Under an aluminium vacuum chamber at 150 °C hangs its pump line, which weighs less than 5 kg and has to come off for cleaning. The joint at its top, needed 30 times a year, meets the chamber's flat underside round a 37 mm port with four M5 threads, 12 mm deep, on a circle of 66 mm; from below it receives a 304L tube, 40 mm outside and 37 mm inside, that is welded on vacuum-tight. The line is lifted into place through an 86 mm hole in a deck whose top lies 10 mm below the chamber, and the joint must hold 0.005 mbar.

A joint that is welded on one side and unscrewed on the other needs a flange of the tube's own steel, 304L. It is turned from bar, groove included, and its bolt holes are drilled.

At 80 mm across it passes up through the deck's hole with 3 mm to spare all round. The bore of 37 mm runs on from the tube without a step. The tube stands in a socket of 40.1 × 4 mm, which centres it for the weld and leaves 6 mm of the 10 mm thickness above its end.

An O-ring of 46 × 2.5 mm fits between port and bolts. Its groove is 1.9 mm deep, which squeezes the cord by 24 %, and leaves 4.5 mm of land inside and 4 mm to the bolt holes.

Under vacuum the atmosphere presses the flange upward with about π/4 × 48.5² × 0.1 MPa = 185 N. The four screws carry the line alone only when the chamber is vented, at about 12 N each.

CAD program (build123d, mm):

```python
"""Spool flange."""

from math import cos, radians, sin
from build123d import *

CLEAR = {3: 3.4, 4: 4.5, 5: 5.5, 6: 6.6}
EDGE = 0.5
SPOOL_RING = (46, 2.5)
SPOOL_D = 80
FLANGE_T = 10
PIPE_D, PIPE_BORE = 40, 37
PIPE_SOCKET = 4
WELD_PLAY = 0.1
CUT, MIDDLE = Mode.SUBTRACT, ((0, 0),)


def polar(radius, angle):
    return radius * cos(radians(angle)), radius * sin(radians(angle))


def circle(d, count, start=0):
    return [polar(d / 2, start + 360 * k / count) for k in range(count)]


SPOOL_BOLTS = circle(66, 4, 45)


def rod(d, z0, z1, at=MIDDLE, on=Plane.XY, mode=Mode.ADD):
    with Locations(*[on.location * Pos(u, v, (z0 + z1) / 2) for u, v in at]):
        Cylinder(d / 2, abs(z1 - z0), mode=mode)


def drill(d, z0, z1, at=MIDDLE, on=Plane.XY):
    rod(d, z0, z1, at, on, CUT)


def outline(corners, on=Plane.XY):
    """A sketch through corners (u, v) or (u, v, radius)."""
    with BuildSketch(on) as sketch:
        Polygon(*[c[:2] for c in corners], align=None)
        for u, v, radius in (c for c in corners if len(c) == 3):
            fillet(sketch.vertices().sort_by_distance((u, v, 0))[0], radius)
    return sketch.sketch


def turned(profile, on=Plane.XY, mode=Mode.ADD):
    """Revolves corners (r, z) or (r, z, radius) about the normal of the plane."""
    revolve(outline(profile, Plane(on.origin, on.x_dir, -on.y_dir)), Axis(on.origin, on.z_dir), mode=mode)


def turn_down(d, outside, z0, z1):
    """Turns a round down to d between two shoulders."""
    turned([(d / 2, z0), (outside / 2, z0), (outside / 2, z1), (d / 2, z1)], mode=CUT)


def break_outline(part, axis, size=EDGE):
    """Chamfers the outline of both end faces along an axis."""
    faces = part.faces().filter_by(axis).sort_by(axis)
    chamfer(faces[0].outer_wire().edges() + faces[-1].outer_wire().edges(), size)


def groove_depth(cord):
    """Squeezes a face seal by about 23%."""
    return round(0.77 * cord, 1)


def groove_walls(ring):
    bore, cord = ring
    return bore, bore + 2 * round(1.3 * cord, 1)


def ring_groove(ring, face, way):
    turn_down(*groove_walls(ring), face, face + way * groove_depth(ring[1]))


with BuildPart() as part:
    rod(SPOOL_D, 0, FLANGE_T)
    break_outline(part, Axis.Z)
    drill(PIPE_BORE, 0, FLANGE_T)
    drill(PIPE_D + WELD_PLAY, 0, PIPE_SOCKET)
    ring_groove(SPOOL_RING, FLANGE_T, -1)
    drill(CLEAR[5], 0, FLANGE_T, SPOOL_BOLTS)

result = part.part
```
